Two toothed discs, driven in orbit by three cranks, turn the pin housing of a robot reducer. Design one disc; 4,000 a year.

1. Forty 10 mm pins stand on a 229 mm circle. Each 2.2 mm orbit must move them on by one pin.
2. Cranks at radius 63 mm, at 90°, 210° and 330°, carry rollers 62 mm across outside. The rollers run directly in the disc.
3. Fixed posts pass through at 30°, 150° and 270°. Their outline is the triangle (59, 0), (74, ±14.5) mm grown by 17 mm.
4. Both discs share 39 mm of length and orbit in opposition.
5. Each carries 1,568 N m, or 7,840 in a stop.
6. Play at the flanks: 0.005 mm, in grease.
7. The stack is lifted in by a gripper on its axis.
8. Our grinders do round and flat work only.

One pin per orbit means 39 lobes. They and the roller bores need a hard skin, so the disc is 16MnCr5, forged with its openings pierced, milled, carburised and press quenched. The lobes cannot be ground in-house, but the quench leaves a disc of this size some hundredths of a millimetre out of true, far more than the 0.005 mm of play. So they are milled with 0.15 mm left on, and after the quench they go out to be form-ground, as gears are. The bores are ground true to them afterwards.

The disc is 19.4 mm wide; two leave 0.2 mm of float. Windows follow the posts' triangle grown by 20 mm, which leaves 0.8 mm at full orbit. The thinnest web, between window and roller bore, is 7.3 mm.

Tips and roots are relieved by 0.03 mm for grease. The lobes lie a quarter pitch off the crank bores, so the same disc turned over is the opposed one. A dimple tells the faces apart.

Six 6.6 mm holes hold the disc down while its lobes are cut. The 46 mm centre hole takes the gripper.

CAD program (CadQuery, mm):

```python
"""Cycloid disc."""

import math
import cadquery as cq

MODULE = 3
PINION_TEETH = 10
GEAR_TEETH = 32
CRANKS = 3
CRANK_R = MODULE * (PINION_TEETH + GEAR_TEETH) / 2
CRANK_ANGLE = 90  # the first crank, from +x
LAND_ANGLE = CRANK_ANGLE + 180  # the first post, opposite it
PINS = 40
LOBES = PINS - 1
PIN_CIRCLE_R = 114.5
THROW = 2.2
SHORTENING = THROW * PINS / PIN_CIRCLE_R
LEAD = 0.5  # small lead-ins
TOOTH_EDGE = 0.4  # chamfer along the lobes
GROOVE_D = 10  # H6, the half-round groove in the housing that seats each pin
PIN_D = GROOVE_D - 0.01  # g5; pins are ground in grades of 0.002, and the grade fitted sets the backlash
POST_OUT = 74  # the two outer corners of a post, where its screws stand
POST_HALF = 14.5
POST_IN = 59  # its inner corner
POST_ROUND = 17
DISC_W = 19.4
LOBE_RELIEF = 0.03  # room for grease at tips and roots
FLANK_PLAY = 0.005  # with true lobes the backlash is 0.94 minutes of arc: flanks 0.40, splines 0.33, spur gears 0.21, cups and rollers none
LOBE_SHIFT = (LOBE_RELIEF - FLANK_PLAY) / (1 - math.sqrt(1 - SHORTENING**2))
LOBE_CIRCLE_R = PIN_CIRCLE_R - LOBE_SHIFT
LOBE_OFFSET = PIN_D - GROOVE_D / 2 + LOBE_RELIEF - LOBE_SHIFT  # from a pin that is pressed into its groove
DISC_BORE_D = 46
DISC_MARK_D = 4  # a dimple in one face; the two marked faces look away from each other
DISC_MARK_R = 31
WINDOW_ROUND = POST_ROUND + THROW + 0.8
DISC_HOLE_D = 6.6  # the disc is screwed down by these holes while its lobes are cut
DISC_HOLE_R = 93
DISC_HOLE_ANGLE = 26  # to each side of a crank
ECCENTRIC_D = 42
ROLLER_D = 10  # crowned, and sorted in steps of 0.001; each set is chosen to run 0 to 0.002 tight in its measured bore
ROLLER_BORE_D = ECCENTRIC_D + 2 * ROLLER_D


def polar(radius, angle):
    return (radius * math.cos(math.radians(angle)), radius * math.sin(math.radians(angle)))


CRANK_ANGLES = [CRANK_ANGLE + 360 * k / CRANKS for k in range(CRANKS)]
CRANK_AT = [polar(CRANK_R, a) for a in CRANK_ANGLES]
POST_CORNERS = [(POST_IN, 0), (POST_OUT, -POST_HALF), (POST_OUT, POST_HALF)]
DISC_MARK_AT = polar(DISC_MARK_R, LAND_ANGLE)
DISC_HOLE_AT = [polar(DISC_HOLE_R, a + side * DISC_HOLE_ANGLE) for a in CRANK_ANGLES for side in (-1, 1)]


def through_hole(diameter, length, top, bottom):
    """A hole down from z = 0, countersunk to these diameters at its ends."""
    r = diameter / 2
    return (
        cq.Workplane("XZ")
        .polyline([(0, 0), (top / 2, 0), (r, r - top / 2), (r, bottom / 2 - r - length), (bottom / 2, -length), (0, -length)])
        .close()
        .revolve(360, (0, 0, 0), (0, 1, 0))
    )


def lobe_point(lobe):
    """The disc's outline, so many lobes on from the root on +x: a shortened epicycloid, moved in by a pin's radius."""
    t = 2 * math.pi * lobe / LOBES
    x, y = LOBE_CIRCLE_R * math.cos(t) - THROW * math.cos(PINS * t), LOBE_CIRCLE_R * math.sin(t) - THROW * math.sin(PINS * t)
    nx, ny = LOBE_CIRCLE_R * math.cos(t) - THROW * PINS * math.cos(PINS * t), LOBE_CIRCLE_R * math.sin(t) - THROW * PINS * math.sin(PINS * t)
    inward = LOBE_OFFSET / math.hypot(nx, ny)
    return (x - nx * inward, y - ny * inward)


def post_outline(radius):
    """The rounded triangle of a post, or of its window, about +x."""
    return cq.Workplane("XY").polyline(POST_CORNERS).close().offset2D(radius)


disc = cq.Workplane("XY")
for lobe in range(LOBES):
    disc = disc.spline([lobe_point(lobe + k / 40) for k in range(-20, 21)])
disc = (
    disc.wire()
    .moveTo(0, 0)
    .circle(DISC_BORE_D / 2)
    .pushPoints(DISC_HOLE_AT)
    .circle(DISC_HOLE_D / 2)
    .extrude(DISC_W / 2, both=True, clean=False)
)
disc = disc.faces("|Z").edges("%BSPLINE").chamfer(TOOTH_EDGE)

window = post_outline(WINDOW_ROUND).extrude(DISC_W / 2, both=True, clean=False)
for k in range(CRANKS):
    disc = disc.cut(window.rotate((0, 0, 0), (0, 0, 1), LAND_ANGLE + 360 * k / CRANKS), clean=False)

# the dimple's cone runs on past the face
mark = cq.Solid.makeCone(0, DISC_MARK_D, DISC_MARK_D, pnt=cq.Vector(*DISC_MARK_AT, (DISC_W - DISC_MARK_D) / 2))
disc = disc.cut(cq.Workplane(obj=mark), clean=False)

roller_bore = through_hole(ROLLER_BORE_D, DISC_W, ROLLER_BORE_D + 2 * LEAD, ROLLER_BORE_D + 2 * LEAD)
for x, y in CRANK_AT:
    disc = disc.cut(roller_bore.translate((x, y, DISC_W / 2)), clean=False)

result = disc
```
